This piece hangs two air modules on a wall and passes air between them. Datum: the port axis, midway between their facing flanges.

- Wall: 50 mm behind, with M8 screws and 16 mm washers 40 mm above and below.
- Flanges: 36 mm square, 3 mm thick at the edge, backs bevelled at 30° and thicker inward. Ports are Ø21; faces are free for sealing to Ø28. Keep them at most 8 mm apart.
- Under each flange, 18 to 21 mm below the axis, is a locating slot 3 mm deep.
- Just behind each flange, 24 mm of height is free around the axis.
- A clamp with matching walls closes from the front. Its M5 × 12 screw seats 33.5 mm forward and pulls 1.5 kN. Inside it, Ø9.2 is free to 30.5 mm forward, widening to 14 mm high at 18.

Air reaches 1.5 MPa at proof. 60,000 a year.

One piece has to be wall plate, rear jaw and air spacer. At 60,000 a year I die-cast it in A380; slides form the jaw pockets and the wall side.

The spacer is 5.2 mm thick. A groove 1.55 mm deep in each face squeezes a 2 mm O-ring by 22% and leaves 2.1 mm of metal between the grooves. The passage is Ø18.

The rear jaw has 30° pockets to match the flanges. Two rests, 2.8 mm high, reach 2.5 mm into the slots, carry the modules and line up the ports.

A Ø8.8 nose ends 29.5 mm forward and takes 8 mm of the clamp screw. It is weakest where the thread ends in its tapered root: with the web, 1.5 kN over 35 mm² is 43 MPa.

A gusset, hollowed from behind to keep the walls even, widens into a plate 25 × 96 × 5 mm. Its 9 × 18 mm slots lie crosswise, so the bracket can shift sideways on its screws.

CAD program (build123d, mm):

```python
"""Bracket."""

from math import radians, tan
from build123d import *

SPACER_T = 5.2
M5_D = 5
M5_DRILL = 4.2
FLANGE_HALF = 18
FLANGE_T = 3
BEVEL = 30
PAD_TOP = -21
WALL_Y, WALL_T, WALL_W, WALL_HALF = 50, 5, 25, 48
SLOT_Z, SLOT_L, SLOT_W, GUSSET_HALF = 40, 18, 9, 31.7  # for M8 wall screws with ISO 7089 washers
CLAMP_W = 19.2
CLAMP_H = 22.6
JAW_Y, JAW_L, GUSSET_Y, FACE_GROOVE = 14.5, 11.5, 33, 1.55
NOSE_R, NOSE_Y, NOSE_THREAD, NOSE_DRILL = 4.4, -29.5, 9.3, 10.6  # takes the clamp screw, tightened to 1.5 N m
NOSE_WEB_Y, REST_L = -23, 13
CUT, KEEP = Mode.SUBTRACT, Mode.INTERSECT


def lean(height, degrees=1):
    return abs(height) * tan(radians(degrees))


def both_sides(points):
    return points + [(-x, *rest) for x, *rest in reversed(points) if x]


def outline(points):
    """A closed outline; a third number rounds that corner."""
    with BuildSketch() as sketch:
        Polygon(*[p[:2] for p in points], align=None)
        for x, y, radius in (p for p in points if len(p) == 3):
            fillet(sketch.vertices().sort_by_distance((x, y, 0))[0], radius)
    return sketch.sketch


def turned(points, mode=Mode.ADD, at=Pos(), arc=360):
    """Revolves (radius, height) points about the Z axis of a place."""
    return revolve(at * (Plane.XZ * outline(points)), Axis.Z.located(at), arc, mode=mode)


def rod(radius, z0, z1, mode=Mode.ADD, at=Pos(), draft=0):
    """A round boss or bore that narrows from z0 to z1 by its draft."""
    return turned([(0, z0), (radius, z0), (radius - lean(z1 - z0, draft), z1), (0, z1)], mode, at)


RIGHT, LEFT, FRONT = Rot(0, 90, 0), Rot(0, -90, 0), Rot(90, 0, 0)


def bevel_x(y):
    """How far behind the port face a flange's bevel lies, at y from the axis."""
    return FLANGE_T + (FLANGE_HALF - y) * tan(radians(BEVEL))


def wall_core():
    """The bracket's slots, and the hollow behind its gusset."""
    with BuildPart() as core:
        for size, y in ((WALL_W - 5, 63), WALL_Y), ((WALL_W - 6.5, 58), WALL_Y - WALL_T), ((3, 41), GUSSET_Y + 2):
            with BuildSketch(Plane.XZ.offset(-y)):
                RectangleRounded(*size, 1)
        loft(ruled=True)
        with BuildSketch(Plane.XZ.offset(WALL_T - WALL_Y)):
            with GridLocations(0, 2 * SLOT_Z, 1, 2):
                SlotOverall(SLOT_L, SLOT_W)
        extrude(amount=-WALL_T, taper=-2)
    return core.part


def jaw_core(way):
    """The two wedge pockets of the rear jaw, drawn upward (1) or downward (-1)"""
    half, back = SPACER_T / 2, FLANGE_HALF + 1
    with BuildPart() as core:
        pocket = outline([(half, JAW_Y), (half + bevel_x(JAW_Y), JAW_Y), (half + bevel_x(back), back, 1.5), (half, back)])
        extrude(pocket, way * (WALL_HALF + 15), taper=-0.7)
        mirror(about=Plane.YZ)
    return core.part


tapped = True

plate_y, half = WALL_Y - WALL_T, SPACER_T / 2
side_view = [(-FLANGE_HALF, -16.5, 2), (FLANGE_HALF, -21), (plate_y, -GUSSET_HALF), (plate_y, -WALL_HALF),
             (WALL_Y + 1, -WALL_HALF), (WALL_Y + 1, WALL_HALF), (plate_y, WALL_HALF), (plate_y, GUSSET_HALF), (GUSSET_Y, 21.8),
             (FLANGE_HALF, 17.5), (-FLANGE_HALF, 16.5, 2)]
plan = both_sides([(half, -FLANGE_HALF - 1), (half, GUSSET_Y - 1), (WALL_W / 2, plate_y - 0.2), (WALL_W / 2, WALL_Y)])
with BuildPart() as bracket:
    add(Plane.YZ * extrude(outline(side_view), WALL_W / 2 + 1, taper=1, mode=Mode.PRIVATE))
    mirror(about=Plane.YZ)
    extrude(outline(plan), WALL_HALF + 1, both=True, mode=KEEP)
    fillet([e for e in bracket.edges().filter_by(Axis.Y) if abs(e.center().Z) > SLOT_Z and abs(e.center().X) > half], 2.5)
    with BuildSketch(Plane.YZ):
        with Locations((JAW_Y + JAW_L / 2, 0)):
            RectangleRounded(JAW_L, CLAMP_H, 1)
    extrude(amount=CLAMP_W / 2 + 1, both=True, taper=1.5)  # rear jaw
    for core in jaw_core(1), jaw_core(-1), wall_core():
        add(core, mode=CUT)
    turned([(0, FLANGE_HALF - 1), (1.9, FLANGE_HALF - 1), (NOSE_R, FLANGE_HALF + 3.4),
            (NOSE_R, -NOSE_Y), (0, -NOSE_Y)], at=FRONT)  # nose for the clamp screw
    with BuildSketch(Plane.YZ):
        add(outline([(NOSE_WEB_Y, -3.5), (1 - FLANGE_HALF, -6), (1 - FLANGE_HALF, 6), (NOSE_WEB_Y, 3.5)]))
    extrude(amount=half - 0.3, both=True, taper=1.5)  # its web
    with BuildSketch(Plane.YZ):
        with Locations((REST_L / 2, -FLANGE_HALF)):
            RectangleRounded(REST_L, -PAD_TOP - FLANGE_HALF - 0.2, 0.5, align=(Align.CENTER, Align.MAX))
    extrude(amount=half + FLANGE_T - 0.5, both=True, taper=1)  # rests in the slots under both flanges line up the ports
    if tapped:
        rod(M5_DRILL / 2, -NOSE_Y, -NOSE_Y - NOSE_DRILL, CUT, FRONT)
        rod(M5_D / 2, -NOSE_Y, -NOSE_Y - NOSE_THREAD, CUT, FRONT)
    for side in LEFT, RIGHT:  # air passage and grooves for the face seals
        rod(9, half, 0, CUT, side, draft=3)
        turned([(10.6, half), (13.4, half), (13.3, half - FACE_GROOVE), (10.7, half - FACE_GROOVE)], CUT, side)

result = bracket.part
```
